We need one of the two long floor beams of a mobile palletizing station, 300 a year, for indoor use. A column with a robot arm stands between the beams.

Datum: x forward from the column's axis, y from the beam's middle toward the other beam, depth from its top face.
- Front end butts a cross beam at x 528. A foot bracket is welded on at x −757.
- Inner face at y 90 takes welded cross members.
- Top: deck screws M6 at x −643, −393, 278, 477, y −69; cabinet bolts M8 at x −700, −520, y 35. A conduit fitting, Ø35, dips in at x −447, y −50; its cable leaves inward at the same x, 70 deep.
- Outer face: a pallet sensor at x 401, 70 deep, on M4 screws 140 apart. Its back end, 28 mm across the nut's corners, reaches in through the wall. Its cable crosses to the inner face.
- Both cable exits in the inner face take snap-in fittings for a Ø34 hole in a 4 mm wall.

Load: 4 kN down at x 0, carried at x −827 and 618. Room: y −100 outward, 150 deep.

The beam must carry 4 kN over 1,445 mm and give cables a way inside, so a closed box section suits it: S235, 180 x 140 x 4, sawn to 1,285 mm. The moment is 4,000 × 827 × 618 / 1,445 = 1.41 kN m. With a section modulus of 114 cm³ that is 12 MPa, and the sag is about 0.14 mm.

Nobody can reach inside to hold a nut, and a 4 mm wall is thin for M6 and M8 threads. The top is therefore drilled Ø9 and Ø11 for rivet nuts, countersunk so that the deck lies flat. The sensor's two light M4 screws are tapped straight into the wall.

The top hole at x −447 is Ø38, which clears the conduit fitting's Ø35 barbs. The openings in the side faces are Ø34, which suits the snap-in fittings and lets the sensor's nut through, and lie at mid-height, where bending stress is lowest. All holes are made in one drilling jig.

The model, in FreeCAD:

```python
"""Near rail, drawn with x and y as in the brief and z up from mid-height: the top face is at z 70. The y sizes listed below are from the column's axis."""

import FreeCAD as App
import Part
from FreeCAD import Vector

RIVET_NUT = {6: dict(d=9, head=12), 8: dict(d=11, head=14)}  # countersunk, knurled
BEAM_W, BEAM_H, BEAM_T, BEAM_R = 180, 140, 4, 8
RAIL_Y, RAIL_X0, RAIL_X1 = 285, -757, 528
RAIL_SCREWS_X, RAIL_SCREW_Y = (-643, -393, 278, 477), 354
CONDUIT_AT = (-447, -335)
CONDUIT_HOLE = 34
BARB_HOLE = 38
SENSOR_X = 401
SENSOR_HOLE = 34
SENSOR_PITCH = 140
CAB_BOLTS = [(x, y) for x in (-700, -520) for y in (-250, 250)]
DOWN = Vector(0, 0, -1)


def rivet_nut_holes(m, at, wall):
    d, head = RIVET_NUT[m]["d"], RIVET_NUT[m]["head"]
    holes = []
    for p in at:
        holes.append(Part.makeCylinder(d / 2, wall, p, DOWN))
        holes.append(Part.makeCone(head / 2, d / 2, (head - d) / 2, p, DOWN))
    return holes


def rounded_bar(w, h, radius):
    bar = Part.makeBox(RAIL_X1 - RAIL_X0, w, h, Vector(RAIL_X0, -w / 2, -h / 2))
    return bar.makeFillet(radius, [e for e in bar.Edges if e.BoundBox.XLength > 1])


def rail_holes(side):
    """A spine rail lies along x, with its middle on the axis; side is -1 for the near one."""
    y, top = side * RAIL_Y, BEAM_H / 2
    outer, inner = side * BEAM_W / 2, -side * BEAM_W / 2
    from_outer, from_inner = Vector(0, -side, 0), Vector(0, side, 0)
    holes = [*rivet_nut_holes(6, [Vector(x, side * RAIL_SCREW_Y - y, top) for x in RAIL_SCREWS_X], BEAM_T),
             *rivet_nut_holes(8, [Vector(x, at - y, top) for x, at in CAB_BOLTS if at * side > 0], BEAM_T),
             Part.makeCylinder(4 / 2, BEAM_T, Vector(SENSOR_X - SENSOR_PITCH / 2, outer, 0), from_outer),
             Part.makeCylinder(4 / 2, BEAM_T, Vector(SENSOR_X + SENSOR_PITCH / 2, outer, 0), from_outer),
             Part.makeCylinder(SENSOR_HOLE / 2, BEAM_T, Vector(SENSOR_X, outer, 0), from_outer),
             Part.makeCylinder(SENSOR_HOLE / 2, BEAM_T, Vector(SENSOR_X, inner, 0), from_inner)]
    if side < 0:
        holes += [Part.makeCylinder(BARB_HOLE / 2, BEAM_T, Vector(CONDUIT_AT[0], CONDUIT_AT[1] - y, top), DOWN),
                  Part.makeCylinder(CONDUIT_HOLE / 2, BEAM_T, Vector(CONDUIT_AT[0], inner, 0), from_inner)]
    return holes


def make_spine_rail(side):
    rail = rounded_bar(BEAM_W, BEAM_H, BEAM_R)
    rail = rail.cut(rounded_bar(BEAM_W - 2 * BEAM_T, BEAM_H - 2 * BEAM_T, BEAM_R - BEAM_T))
    return rail.cut(rail_holes(side)).removeSplitter()


result = make_spine_rail(-1)
Part.show(result)
```
